A rotary table for wafers turns on two angular contact bearings, 50 × 80 × 16 mm, matched back to back with a light preload ground into the pair. Their outer rings sit against both sides of a shoulder in an aluminium column; it is nominally 24 mm wide, has a 72 mm bore, and is measured on each column.

This part keeps the inner rings apart on the spindle's 50 mm js5 journal. The inner rings' faces reach out to 59.6 mm. An M50 × 1.5 lock nut clamps rings and part together; allow 20 kN. The table swings through 380° at up to 180°/s, at 20 to 25 °C, and must keep its preload. Needed: 40 a year.

The preload is already in the bearings, so this sleeve mustn't add to it or take from it. Its length has to equal the column's shoulder once the nut is tight. I turn it from 42CrMo4, part it off a little over 24 mm long, and grind both ends parallel, to the width measured on its own column plus 3 µm for the nut's squeeze. A stock length would pass the column's machining error straight into the preload.

The bore is 50.1 mm, so it slips over the journal and leaves the centring to the bearings. The outside is 58 mm, inside the edge of the inner rings' faces and 7 mm clear of the column all round. The ring's area is π/4 × (58² − 50.1²) = 671 mm², so 20 kN gives 30 MPa. That shortens the sleeve by 20,000 × 24 / (671 × 210,000) = 0.0034 mm, and a short sleeve raises the preload; hence the 3 µm, which hold good only with the nut drawn up to its 20 kN.

Steel has a price here: over 5 °C the aluminium shoulder outgrows it by 24 × 11 × 10⁻⁶ × 5 = 1.3 µm, which raises the preload a little. A film of oil guards the ground faces.

CAD program (build123d, mm):

```python
"""Table spacer. The lock nut clamps both inner rings hard against it; the balls then carry only the preload that is ground into the pair."""

from build123d import *

COLUMN_H = 130
THETA_BORE = 50
THETA_RACE_W = 16
LOWER_RACE_Z = 74
THETA_SPACER_D, THETA_SPACER_BORE, THETA_SPACER_L = 58, THETA_BORE + 0.1, COLUMN_H - LOWER_RACE_Z - 2 * THETA_RACE_W  # nominal; ground to the length of the column's shoulder as measured, plus 3 µm that the clamping takes up
X, Y, Z = Vector(1, 0, 0), Vector(0, 1, 0), Vector(0, 0, 1)
CUT = Mode.SUBTRACT


def extent(span):
    return abs(span[1] - span[0])


def pull(sketch, axis, span, mode=Mode.ADD):
    """Extrudes a sketch over a span of the axis."""
    plane = Plane.YZ if axis == X else Plane.XZ if axis == Y else Plane.XY
    extrude(Pos(axis * min(span)) * (plane * sketch), amount=extent(span), dir=axis, mode=mode)


def rod(axis, span, d, spots=((0, 0),), mode=Mode.ADD, bore=0):
    with BuildSketch(mode=Mode.PRIVATE) as outline, Locations(*spots):
        Circle(d / 2)
        if bore:
            Circle(bore / 2, mode=CUT)
    pull(outline.sketch, axis, span, mode)


outer = THETA_SPACER_D
inner = THETA_SPACER_BORE
height = THETA_SPACER_L

with BuildPart() as p:
    rod(Z, (0, height), outer, bore=inner)

result = p.part
```
